Design the front half of a toy robot's head, a ball of about 106 mm; 50,000 a year, dropped from 850 mm. From its centre (x across, y back, z up), the rear half meets it at y 0, with screws at (±25, -14, 34.5). Both halves enclose a 28 mm neck, with a 1.5 mm O-ring at z -35.2, from a shoulder at z -36.9 to a flange at -32.9, whose 7 mm wide tabs reach x ±23 and stop at 30 degrees under 3 N m; 28.5 mm ear caps on z -1, with 25.5 mm necks between x 47.9 and 50.4; and a crown strip, 11.4 x 68.5 mm, with a 16 x 20 mm flange under the skin, standing at z 37 under 110 N. A face set, 90.6 mm wide from z -20.8 to 29.8, lies on a 49.4 mm radius round a lit window 59 mm wide from z -8 to 23. Its 2 mm pegs come at x, z (±35.6, 7) and (±19, -13.6), its 6 x 1.2 mm tabs at (±15, -19.5), (±40, -12.5), (±39.5, 17) and (±15, 28). A bracket is screwed on at (±19.5, -26, -27), a lamp frame at (±38, -21.5, 0).

The shell shows, takes falls and holds nearly everything in the head, so I mould it in white ABS with 2 mm walls and a polished cavity. All bosses and ribs run front to back, the way the mould opens, and the half bearings are open to the rear.

Neck, ears and crown strip lie across the seam, so half a bore or half a slot for each is enough: the rear shell closes the other half. The neck bore is 28.4 mm, in a sleeve with 2 mm of wall. Ribs on the floor have slanted ends that meet the neck's tabs flat at 30 degrees.

The face set sits in a recess with a 1.8 mm back wall. Its opening is 4.3 mm larger all round than the lit window, which leaves a border about 8 mm wide at the sides and below for the peg holes and most tab slots. Above, it is only about 2 mm in the middle and 1 mm toward the corners, and the two upper slots reach the opening's edge. Raised pads behind holes and slots give the staked heads a flat seat, and keep 1 mm of wall round the upper slots. A tapered lip, 2 mm long, guides the rear shell on and blocks light at most of the seam. It is cut away round neck, ears and crown strip, to clear them and the rear shell's flats behind the ears, so about 2 mm of plain seam above and below each ear, and 1 mm on either side of the neck's and the crown strip's flanges, can still let light through.

CAD program (FreeCAD, mm):

```python
"""Front helmet shell."""

import math
import FreeCAD as App
import Part
from FreeCAD import Vector

WALL = 2  # shells
RIB = 1.2
DRAFT = 0.6  # bosses, ribs and bores
PLAY = 0.15  # a side, between mouldings
LIP = 2  # how far the front shell's lip enters the rear one
LEAD_IN = 0.4  # taper of the lip's end, flare of the neck bore at the seam
FAR = 60  # beyond every skin
SHELL_SCREW = dict(d=2.6, long=8, head=4.9, high=2.1, pilot=2.1, hole=3, boss=5.5)
BOARD_SCREW = dict(d=2, long=6, head=3.8, high=1.6, pilot=1.6, hole=2.4, boss=4.4)
TAB_W = 7
BEARING_PLAY = 0.2
HEAD_Z, NECK_SWING = 148.5, 30
COLLAR_TOP_Z = 111.6
SPIGOT_D = 28
NECK_FLANGE_D = 34
NECK_FLANGE_Z = 115.6
NECK_FLANGE_T = 2
NECK_STOP_X = 16
NECK_STOP_T = 2.2
HEAD_R, HEAD_FLOOR, FLOOR_DRAFT, CHIN_ROUND = 53, -35.5, 1, 2.5
GATE_TAB_X, GATE_TAB_W = 29, 3.6  # under the helmet, where its shells are gated
CHEEK_Z, CHEEK_FULL = -18, 3.5
CREST_SLOPE, CREST_RISE, CREST_FROM = 26.5, 4.5, 24
EAR_Z = -1
EAR_D = 28.5
EAR_SEAT_X = 50.4
EAR_PAD_X = 48.2
EAR_NECK_D = 25.5
EAR_FLANGE_T = 1.4
EAR_PLAY = 0.3
EAR_FLANGE_X = EAR_PAD_X - EAR_PLAY - EAR_FLANGE_T
STRIP_W = 11.4
STRIP_L = 68.5
STRIP_R = 47.5
STRIP_FOOT_Z = 37
STRIP_FLANGE = (16, 20, 4)
HEAD_SCREWS, HEAD_SCREW_Y = [(-25, 34.5), (25, 34.5)], -14
YOKE_Y = -26
YOKE_SCREWS = [(-19.5, -27), (19.5, -27)]
VISOR_OUT = (45.3, 29.8, 7.5, -20.8, 2.5, 4.8)
VISOR_IN = (42.8, 27.5, 7.5, -18.3, 2.5, 4.6)
WINDOW = (29.5, 23, 6.5, -8, 4.2, 3.5)
RIM_R = 54
MASK_R = 50.8
RECESS_R = 49.4
RECESS_BACK_R = 47.6
FACE_APEX_X, FACE_APEX_Z = 30, 400  # how far behind the centre the recess's walls would meet, across and in height
RIM_TABS, TAB_SHARE = (20, 52, 116, 160), 0.58  # degrees round the outline from its bottom, to either side: 31 mm apart
RIM_TAB_W = 6
RIM_TAB_T = 1.2
STAKE_BOSS = 2.2
MASK_PEGS, MASK_PEG_D = [(-35.6, 7, -27.5), (35.6, 7, -27.5), (-19, -13.6, -38), (19, -13.6, -38)], 2  # x, z and the y of the staked head
FACE_OPENING = 4.3  # how much larger the shell's opening is than the window
LED_FRAME_Y, LED_FRAME_SCREWS = -21.5, [(-38, 0), (38, 0)]


def slope(degrees):
    return math.tan(math.radians(degrees))


def beyond(origin, normal):
    """All on the side of a plane to which its normal points."""
    box = Part.makeBox(4 * FAR, 4 * FAR, 4 * FAR, Vector(-2 * FAR, -2 * FAR, 0))
    box.Placement = App.Placement(origin, App.Rotation(Vector(0, 0, 1), normal))
    return box


def peg(tip, root, d, draft=DRAFT):
    """A boss, pin or cored hole: d across at its tip, growing toward its root."""
    tip = Vector(tip)
    way = Vector(root) - tip
    if draft:
        return Part.makeCone(d / 2, d / 2 + way.Length * slope(draft), way.Length, tip, way)
    return Part.makeCylinder(d / 2, way.Length, tip, way)


def rib(x, z, wide, high, tip, root):
    """A rib along Y, wide by high at its tip, growing toward its root."""
    grow = 2 * abs(root - tip) * slope(DRAFT)
    sections = []
    for y, g in ((tip, 0), (root, grow)):
        w, h = (wide + g) / 2, (high + g) / 2
        corners = [(x - w, z - h), (x + w, z - h), (x + w, z + h), (x - w, z + h), (x - w, z - h)]
        sections.append(Part.makePolygon([Vector(cx, y, cz) for cx, cz in corners]))
    return Part.makeLoft(sections, True, True)


def pilot(mouth, way, deep, screw):
    """The cored hole of a thread-forming screw, with its lead-in."""
    mouth, way = Vector(mouth), Vector(way)
    bottom = screw["pilot"] - 2 * (deep - screw["d"]) * slope(DRAFT)
    return [peg(mouth + way * deep, mouth, bottom), peg(mouth + way * 0.5, mouth, screw["pilot"] - 0.2, 42)]


def ball(radius):
    """A ball round the helmet's centre, with its seam at the back."""
    sphere = Part.makeSphere(radius)
    sphere.rotate(Vector(0, 0, 0), Vector(0, 0, 1), 90)
    return sphere


def helmet(inset):
    """The front half of the helmet as a solid: a ball with full cheeks, rising to a crest that is pointed from the front and round from the side."""
    radius, crest = HEAD_R - inset, math.radians(CREST_SLOPE)
    top, sections = radius + CREST_RISE, []
    for latitude in range(-42, 85, 6):
        z = top * math.sin(math.radians(latitude))
        cheek = CHEEK_FULL * (min(z - CHEEK_Z, 0) / (HEAD_FLOOR - CHEEK_Z)) ** 2
        lifted = z - CREST_RISE * (max(z - CREST_FROM, 0) / (top - CREST_FROM)) ** 2
        wide = math.sqrt(radius ** 2 - z ** 2) if z < radius * math.cos(crest) else (radius - z * math.cos(crest)) / math.sin(crest)
        deep = max(math.sqrt(radius ** 2 - lifted ** 2), wide + 0.001)
        ellipse = Part.Ellipse(Vector(0, deep + cheek, z), Vector(-wide - cheek, 0, z), Vector(0, 0, z))
        arc = ellipse.toShape(math.radians(80), math.radians(280))
        chord = Part.makeLine(arc.valueAt(arc.LastParameter), arc.valueAt(arc.FirstParameter))
        sections.append(Part.Wire([arc, chord]))
    half = Part.makeLoft(sections, True, False, False, 8)
    half = half.common(half_space())
    half = half.common(beyond(Vector(0, 0, HEAD_FLOOR + inset), Vector(0, slope(FLOOR_DRAFT), 1))).Solids[0]
    floor = min(half.Faces, key=lambda f: f.CenterOfMass.z)
    chin = min(floor.Edges, key=lambda e: e.CenterOfMass.y)
    return half.makeFillet(max(CHIN_ROUND - inset, 0.8), [chin])


def squircle(outline, grow=0.0, count=48):
    """Points (x, z) round an outline of the face, starting at the bottom."""
    half, top, mid, bottom, full_above, full_below = outline
    points = []
    for k in range(count):
        sin, cos = math.sin(math.tau * k / count), -math.cos(math.tau * k / count)
        high, full = (top - mid + grow, full_above) if cos > 0 else (mid - bottom + grow, full_below)
        reach = (abs(sin) ** full + abs(cos) ** full) ** (-1 / full)
        points.append(((half + grow) * reach * sin, mid + high * reach * cos))
    return points


def loop(points, y):
    curve = Part.BSplineCurve()
    curve.interpolate(
        Points=[Vector(x, y, z) for x, z in points],
        PeriodicFlag=True,
        Parameters=[float(k) for k in range(len(points) + 1)],
    )
    return Part.Wire([curve.toShape()])


def face_wedge(outline, grow=0.0):
    """The funnel that cuts an outline out of the helmet's ball, nearly square to the skin at the sides."""
    mid, loops = outline[2], []
    spots = [(x, -math.sqrt(RIM_R ** 2 - x * x - z * z), z) for x, z in squircle(outline, grow)]
    for level in (-14, -FAR):
        loops.append(loop([(x * (FACE_APEX_X - level) / (FACE_APEX_X - y), mid + (z - mid) * (FACE_APEX_Z - level) / (FACE_APEX_Z - y)) for x, y, z in spots], level))
    return Part.makeLoft(loops, True, True)


def funnel_spot(x, z, radius):
    """Where the funnel's line through a point of an outline meets a ball of that radius."""
    spot = Vector(x, -math.sqrt(RIM_R ** 2 - x * x - z * z), z)
    inward = Vector(-x / (FACE_APEX_X - spot.y), 1, (VISOR_OUT[2] - z) / (FACE_APEX_Z - spot.y))
    inward.normalize()
    near = -spot.dot(inward)
    return spot + inward * (near - math.sqrt(near ** 2 - RIM_R ** 2 + radius ** 2))


def recess_back():
    """The wall behind the visor's recess, whose edge stands square to the helmet."""
    spots = [funnel_spot(x, z, RECESS_R) for x, z in squircle(VISOR_OUT, WALL)]
    loops = [loop([(spot.x * y / spot.y, spot.z * y / spot.y) for spot in spots], y) for y in (-14, -FAR)]
    wall = Part.makeLoft(loops, True, True)
    return wall.common(ball(HEAD_R - WALL / 2)).cut(ball(RECESS_BACK_R))


def rim_tabs():
    """For each tab of the rim: the placement of its staked head, with x along the rim and z to the front."""
    tabs = []
    inner, outer = squircle(VISOR_IN, count=360), squircle(VISOR_OUT, count=360)
    for angle in [hand * angle for angle in RIM_TABS for hand in (1, -1)]:
        spots = []
        for k in (-3, 0, 3):
            (x_in, z_in), (x_out, z_out) = inner[angle + k], outer[angle + k]
            spots.append(funnel_spot(x_in + (x_out - x_in) * TAB_SHARE, z_in + (z_out - z_in) * TAB_SHARE, MASK_R))
        before, root, after = spots
        y = STAKE_BOSS - math.sqrt(RECESS_BACK_R ** 2 - root.x ** 2 - root.z ** 2)
        turn = math.degrees(math.atan2(after.z - before.z, after.x - before.x))
        rotation = App.Rotation(Vector(1, 0, 0), 90) * App.Rotation(Vector(0, 0, 1), turn)
        tabs.append(App.Placement(Vector(root.x, y, root.z), rotation))
    return tabs


def tab_plug(seat, grow, start=0, long=20):
    """A rim tab's outline, grown all round, from start in front of its staked head."""
    plug = stadium(RIM_TAB_W + 2 * grow, RIM_TAB_T + 2 * grow, start, long)
    plug.Placement = seat
    return plug


def window(grow, y, grow_to, y_to):
    """A drafted plug with the outline of the lit window."""
    return Part.makeLoft([loop(squircle(WINDOW, grow), y), loop(squircle(WINDOW, grow_to), y_to)], True, True)


def stadium(wide, high, start, long):
    """A plug with round ends, wide by high at its start, growing along Z."""
    end, sections = (wide - high) / 2, []
    for z, r in ((start, high / 2), (start + long, high / 2 + long * slope(DRAFT))):
        sections.append(Part.Wire([
            Part.makeLine(Vector(-end, -r, z), Vector(end, -r, z)),
            Part.Arc(Vector(end, -r, z), Vector(end + r, 0, z), Vector(end, r, z)).toShape(),
            Part.makeLine(Vector(end, r, z), Vector(-end, r, z)),
            Part.Arc(Vector(-end, r, z), Vector(-end - r, 0, z), Vector(-end, -r, z)).toShape(),
        ]))
    return Part.makeLoft(sections, True, True)


def crown_plug(grow):
    """The crown strip's outline as a plug from below, a little wider at the seam so that the shells draw off."""
    levels = []
    for z in (STRIP_FOOT_Z - 0.1, FAR + 20):
        half = STRIP_W / 2 + grow + (STRIP_R - z) * slope(DRAFT)
        end = (STRIP_L - STRIP_W) / 2
        edges = []
        for way in (1, -1):
            first = Vector(way * half, -way * end, z)
            middle = Vector(way * (half + end * slope(DRAFT)), 0, z)
            last = Vector(way * half, way * end, z)
            edges += [
                Part.makeLine(first, middle),
                Part.makeLine(middle, last),
                Part.Arc(last, Vector(0, way * (end + half), z), Vector(-way * half, way * end, z)).toShape(),
            ]
        levels.append(Part.Wire(edges))
    return Part.makeLoft(levels, True, True)


def screw_bosses(spots, seat, screw):
    return [peg((x, seat, z), (x, -FAR, z), screw["boss"]) for x, z in spots]


def screw_pilots(spots, seat, deep, screw):
    return [cut for x, z in spots for cut in pilot((x, seat, z), (0, -1, 0), deep, screw)]


def half_space():
    """All in front of the seam."""
    return Part.makeBox(4 * FAR, 2 * FAR, 4 * FAR, Vector(-2 * FAR, -2 * FAR, -2 * FAR))


def helmet_seam(inset):
    """The helmet's section at the seam."""
    return max(helmet(inset).Faces, key=lambda f: f.CenterOfMass.y)


def seam_lip(seam):
    """The front shell's lip, tapered at its end; seam gives the housing's section for an inset."""
    section = seam(WALL / 2 + 0.05)
    outer, end = section.OuterWire, seam(WALL / 2 + 0.05 + LEAD_IN).OuterWire
    lip = section.extrude(Vector(0, LIP / 2, 0))
    lip = lip.fuse(Part.makeLoft([outer.translated(Vector(0, LIP / 2, 0)), end.translated(Vector(0, LIP, 0))], True, True))
    return lip.cut(seam(WALL).extrude(Vector(0, LIP, 0)))


def split_bore(start, end, d):
    """A bore across the seam, flared where the shells meet so that they don't pinch its O-ring."""
    radius, flare = d / 2, 6 * LEAD_IN
    inner = math.sqrt(radius ** 2 - flare ** 2) - 0.1
    points = [(radius + LEAD_IN, 0), (inner, flare), (-inner, flare), (-radius - LEAD_IN, 0), (-inner, -flare), (inner, -flare)]
    outline = Part.makePolygon([Vector(x, y, start) for x, y in points + points[:1]])
    bore = Part.makeCylinder(radius, end - start, Vector(0, 0, start))
    return bore.fuse(Part.Face(outline).extrude(Vector(0, 0, end - start))).removeSplitter()


def stop_rib(x, z, thick, high, root, swing):
    """A rib along Y, whose slanted end a flange's tab meets flat when it has swung so far."""
    turn = math.radians(swing)
    normal = Vector(-math.copysign(math.sin(turn), x), math.copysign(math.cos(turn), root), 0)
    return rib(x, z, thick, high, 0, root).common(beyond(normal * (TAB_W / 2), normal))


def helmet_bores():
    """The holes across the seam: for the neck, and for the ears with their seats."""
    ears = [
        peg((hand * start, 0, EAR_Z), (hand * 2 * FAR, 0, EAR_Z), d + 2 * PLAY, 0)
        for hand in (-1, 1)
        for start, d in ((EAR_FLANGE_X, EAR_NECK_D), (EAR_SEAT_X, EAR_D))
    ]
    return [split_bore(COLLAR_TOP_Z - HEAD_Z - 0.5, HEAD_FLOOR + 5, SPIGOT_D + 2 * BEARING_PLAY), *ears]


def helmet_half():
    """The front helmet shell with its neck sleeve and stops, the flats behind the ears, and the crown strip's slot and ledge."""
    ledge_y = -(STRIP_L / 2 - 6)
    ribs = [rib(hand * (EAR_PAD_X + 2), EAR_Z, 4, EAR_D + 2, 0, -20) for hand in (-1, 1)]
    ribs.append(rib(0, STRIP_FOOT_Z - RIB / 2 - 0.1, STRIP_W - 3, RIB, ledge_y, -45))
    ribs.append(rib(0, STRIP_FOOT_Z - 2.7, RIB, 4.2, ledge_y, -45))  # gusset
    ribs += [stop_rib(hand * NECK_STOP_X, NECK_FLANGE_Z - HEAD_Z, NECK_STOP_T, 2 * (NECK_FLANGE_T - 0.3), -45, NECK_SWING) for hand in (-1, 1)]
    inside = ribs[0].multiFuse(ribs[1:]).common(helmet(WALL / 3))

    sleeve = peg((0, 0, COLLAR_TOP_Z - HEAD_Z), (0, 0, HEAD_FLOOR + 1), SPIGOT_D + 2 * BEARING_PLAY + 2 * WALL, 0)
    sleeve = sleeve.fuse(peg((GATE_TAB_X, 0, COLLAR_TOP_Z - HEAD_Z), (GATE_TAB_X, 0, HEAD_FLOOR + 1), GATE_TAB_W, 0))
    sleeve = sleeve.common(half_space())

    half = helmet(0).cut(helmet(WALL))
    half = half.cut(crown_plug(PLAY))
    half = half.multiFuse([inside, sleeve])
    for bore in helmet_bores():
        half = half.cut(bore)
    return half


def face_layer(outer, inner, outline, grow):
    """A cap between two balls, with an outline of the face."""
    return face_wedge(outline, grow).common(ball(outer)).cut(ball(inner))


lip = seam_lip(helmet_seam)
lip = lip.cut(peg((-FAR, 0, EAR_Z), (FAR, 0, EAR_Z), EAR_D + 4, 0))
lip = lip.cut(peg((0, 0, -FAR), (0, 0, 0), NECK_FLANGE_D + 2, 0))
lip = lip.cut(peg((0, 0, 0), (0, 0, FAR), STRIP_FLANGE[0] + 2, 0))

bosses = screw_bosses(HEAD_SCREWS, HEAD_SCREW_Y, SHELL_SCREW)
bosses += screw_bosses(YOKE_SCREWS, YOKE_Y, SHELL_SCREW)
bosses += screw_bosses(LED_FRAME_SCREWS, LED_FRAME_Y, BOARD_SCREW)
bosses += [tab_plug(seat, RIB) for seat in rim_tabs()]
bosses += [peg((x, y, z), (x, -FAR, z), MASK_PEG_D + 2 * RIB) for x, z, y in MASK_PEGS]
inside = bosses[0].multiFuse(bosses[1:]).common(helmet(WALL / 2))

shell = helmet_half().fuse(recess_back())
shell = shell.cut(window(FACE_OPENING, -20, FACE_OPENING + 0.35, -HEAD_R))
shell = shell.multiFuse([lip, inside])
shell = shell.cut(face_layer(FAR - 2, RECESS_R, VISOR_OUT, PLAY))
holes = [tab_plug(seat, PLAY, -1) for seat in rim_tabs()]
holes += [peg((x, y + 1, z), (x, -FAR, z), MASK_PEG_D + 2 * PLAY) for x, z, y in MASK_PEGS]
holes += screw_pilots(HEAD_SCREWS, HEAD_SCREW_Y, 13.4, SHELL_SCREW)
holes += screw_pilots(YOKE_SCREWS, YOKE_Y, 13.5, SHELL_SCREW)
holes += screw_pilots(LED_FRAME_SCREWS, LED_FRAME_Y, 6.5, BOARD_SCREW)
for hole in holes:
    shell = shell.cut(hole)

result = shell.removeSplitter()
Part.show(result)
```
